Heights in mm from the outer face of the rotor's near bearing, away from the propeller.
- Function: turn a quadcopter's rotor shaft at 1/5.15 of motor speed.
- Pinion: brass, 13 teeth, module 0.4, 20°, profile shift +0.3, from 0.4 to 4.4, on an axis 16.05 away.
- Shaft: knurled seat of 3.1 from 0.8 up to a 5 mm head, whose underside is at 4.2. Below the seat it is 2.99.
- Bearing: inner ring 4.2 outside, outer ring 5.2 inside.
- Room: 29 across, between a fixed plate at 0 and a ceiling at 4.3. The ceiling has a 10.5 hole on the axis.
- Load: 26 mNm at 5,800 rpm. Thrust of 2.1 N pulls the shaft's head toward the bearing.
- Runs dry; 200,000 a year.

Ratio and centre distance call for 67 teeth with a −0.3 shift. The tooth force is 26 / 13.4 = 1.9 N, about 4 MPa on a 3 mm face with a form factor of 0.4. Moulded acetal carries that and runs dry against brass.

The hub fills the space between shaft head and bearing, so thrust passes through it in compression. Its nose is 4.6 to 4.7 mm across. That covers the 4.2 mm inner ring but stays inside the 5.2 mm outer one. The toothed rim starts 0.7 mm above the fixed plate.

A 3.06 mm bore presses on the 3.1 mm knurl to carry torque. The 7 mm hub would be weakest at a weld line, so a diaphragm gate fills it evenly all round and is then drilled out. A 1.2 mm web with six holes joins hub and rim. All the teeth lie in one mould half, so no parting line crosses them.

The model, in CadQuery:

```python
"""Main gear. The bearing's outer face, height 0 in the brief, is at z = 54.4 here; +z points away from the propeller."""

import math
import cadquery as cq

MODULE = 0.4
GEAR_TEETH = 67
SHIFT = 0.3
BACKLASH = 0.05
PLATE_HIGH = 54.4
GEAR_LOW, GEAR_FACE, GEAR_HUB_D, GEAR_HUB_TOP, GEAR_BORE = 55.1, 3, 7, 58.6, 3.06
GEAR_RIM_D, GEAR_WEB, GEAR_HOLES, GEAR_HOLE_D, GEAR_HOLE_R = 22.8, 1.2, 6, 4.6, 7.6
GEAR_LEAD = 0.4
SPACER_D = 4.5


def slope(degrees):
    return math.tan(math.radians(degrees))


def boss(d, z0, z1, draft):
    """A drafted boss or bore on the z axis: d across at z0, wider toward z1."""
    return turned([(0, z0), (d / 2, z0), (d / 2 + abs(z1 - z0) * slope(draft), z1), (0, z1)])


def turned(points):
    """A solid of revolution about z, from (radius, height) points."""
    return cq.Workplane("XZ").polyline(points).close().revolve(360, (0, 0, 0), (0, 1, 0))


def teeth(count, shift):
    """The outline of an involute gear of 20 degrees, with a tooth on +x."""
    angle, pitch = math.radians(20), MODULE * count / 2
    base, tip, root = pitch * math.cos(angle), pitch + MODULE * (1 + shift), pitch - MODULE * (1.25 - shift)

    def involute(a):
        return math.tan(a) - a

    def half(r):
        return (math.pi / 2 + 2 * shift * math.tan(angle)) / count - BACKLASH / 2 / pitch + involute(angle) - involute(math.acos(base / r))

    def point(r, k, way):
        a = 2 * math.pi * k / count + way * half(r)
        return r * math.cos(a), r * math.sin(a)

    middle = (root + tip) / 2
    outline = cq.Workplane("XY", origin=(0, 0, GEAR_LOW)).moveTo(*point(root, 0, -1))
    for k in range(count):
        outline = (
            outline.threePointArc(point(middle, k, -1), point(tip, k, -1))
            .threePointArc(point(tip, k, 0), point(tip, k, 1))
            .threePointArc(point(middle, k, 1), point(root, k, 1))
            .threePointArc(point(root, k + 0.5, 0), point(root, k + 1, -1))
        )
    return outline.close()


middle = GEAR_LOW + GEAR_FACE / 2

gear = teeth(GEAR_TEETH, -SHIFT).extrude(GEAR_FACE)
for way in (1, -1):
    gear = gear.cut(boss(GEAR_RIM_D, middle + way * GEAR_WEB / 2, middle + way * GEAR_FACE, 5))

# the hub's nose bears on the inner ring alone
hub = turned([
    (0, PLATE_HIGH),
    (SPACER_D / 2 + 0.05, PLATE_HIGH),
    (SPACER_D / 2 + 0.1, GEAR_LOW),
    (GEAR_HUB_D / 2, GEAR_LOW),
    (GEAR_HUB_D / 2 + 0.05, middle),
    (GEAR_HUB_D / 2, GEAR_HUB_TOP),
    (0, GEAR_HUB_TOP),
])
gear = gear.union(hub)
gear = (
    gear.edges("%CIRCLE")
    .filter(lambda e: abs(abs(e.Center().z - middle) - GEAR_WEB / 2) < 1e-3)
    .fillet(0.4)
)

holes = (
    cq.Workplane("XY", origin=(0, 0, GEAR_LOW))
    .polarArray(GEAR_HOLE_R, 0, 360, GEAR_HOLES)
    .circle(GEAR_HOLE_D / 2)
    .extrude(GEAR_FACE)
)
bore = turned([
    (0, PLATE_HIGH),
    (GEAR_BORE / 2, PLATE_HIGH),
    (GEAR_BORE / 2, GEAR_HUB_TOP - GEAR_LEAD),
    (GEAR_BORE / 2 + GEAR_LEAD, GEAR_HUB_TOP),
    (0, GEAR_HUB_TOP),
])

result = gear.cut(holes).cut(bore)
```
